A stirring shaft for glass flasks has a PTFE outside, 16 mm across, to suit an existing gland. PTFE alone is too soft, so it needs a core, which is your part.

Measure from the cross pin that drives the paddle, upwards:

- Paddle hub: a 12 mm bore that reaches 10 mm below the pin. The pin is 6 mm across.
- PTFE tube, 16 x 12 mm: from 10 to 605 mm.
- Coupling: a 17 mm counterbore from 605 to 613 mm, where the PTFE tube can grow when hot, then a reamed 12 mm bore to 630 mm, with an M5 screw from the side at 618 mm. The shaft must drop out by hand once the screw is loosened, but not if it merely slackens.

A bush guides the shaft at 343 mm. The paddle's middle is 41 mm below the pin. Torque is 1.6 N m at 450 rpm; a wing that catches adds 16 N sideways at the paddle. The whole shaft is autoclaved at 121 °C, and the core's top end is not covered. 300 a year.

Stiffness is what the core is for. A 12 mm steel bar has a bending stiffness of 193,000 x 1,018 N mm², against 500 x 3,217 for a solid 16 mm PTFE rod, over a hundred times more. I use bright 304 bar, passivated, because its bare top end goes through the autoclave too.

It is 639 mm long, from 9 mm below the pin to the coupling's floor. A caught wing bends it most at the bush: 16 x 384 / 170 = 36 MPa, which is low for 304.

A 6 mm cross hole, 9 mm from the lower end, takes the pin. At 1.6 N m the pin presses on it with at most 6 x 1,600 / (6 x 12²) = 11 MPa.

The top 26 mm are turned to 11.96 mm, so that they slide out of the reamed bore. A flat 1 mm deep and 10 mm long is centred under the coupling's screw. It is closed at both ends: if the screw slackens, the shaft drops about 2.5 mm and hangs on it. Both ends are chamfered by 1 mm.

The model, in FreeCAD:

```python
"""Shaft core. z runs up from its lower end, which lies 9 mm below the cross pin."""

from math import cos, radians, sin

import FreeCAD as App
import Part
from FreeCAD import Vector

PADDLE_ANGLE, JOINT_ANGLE = -32, -50
PIVOT_Z = 958
PIVOT_PITCH = 30
LOWER_L, LOWER_SCREW = 40, 27
FORK_END = PIVOT_Z - PIVOT_PITCH - LOWER_L
CORE_D = 12
CORE_IN = 25
CORE_FLAT = 1
CORE_FLAT_L = 10
PADDLE_Z = 242
PADDLE_H = 75
SLEEVE_IN = 8
CORE_FOOT = 19
CROSS_D = 6
CROSS_UP = 9
WING_H = 32
HUB_TOP = PADDLE_H - WING_H / 2
SLEEVE_Z = PADDLE_Z + HUB_TOP - SLEEVE_IN
SLEEVE_L = FORK_END - SLEEVE_Z
CORE_L = CORE_FOOT + SLEEVE_L + CORE_IN


def radial(angle):
    return Vector(cos(radians(angle)), sin(radians(angle)), 0)


def turned(*points):
    """A solid about z through (radius, z) corners."""
    corners = [Vector(r, 0, z) for r, z in points]
    profile = Part.Face(Part.makePolygon(corners + corners[:1]))
    return profile.revolve(Vector(0, 0, 0), Vector(0, 0, 1), 360)


CORE_FLAT_Z = CORE_L - CORE_IN + LOWER_L - LOWER_SCREW  # if the screw slackens, the flat's end catches the shaft
CORE = [(CORE_D / 2 - 1, 0), (CORE_D / 2, 1), (CORE_D / 2, CORE_L - CORE_IN - 2), (CORE_D / 2 - 0.02, CORE_L - CORE_IN - 1), (CORE_D / 2 - 0.02, CORE_L - 1), (CORE_D / 2 - 1, CORE_L)]
CORE_ANGLE = JOINT_ANGLE - 90
CORE_CROSS = radial(PADDLE_ANGLE + 90 - CORE_ANGLE)

core = turned((0, 0), *CORE, (0, CORE_L))
flat = Part.makeBox(
    2 * CORE_FLAT, CORE_D, CORE_FLAT_L,
    Vector(CORE_D / 2 - CORE_FLAT, -CORE_D / 2, CORE_FLAT_Z - CORE_FLAT_L / 2),
)
cross = Part.makeCylinder(CROSS_D / 2, 2 * CORE_D, Vector(0, 0, CROSS_UP) - CORE_CROSS * CORE_D, CORE_CROSS)

result = core.cut(flat).cut(cross)
Part.show(result)
```
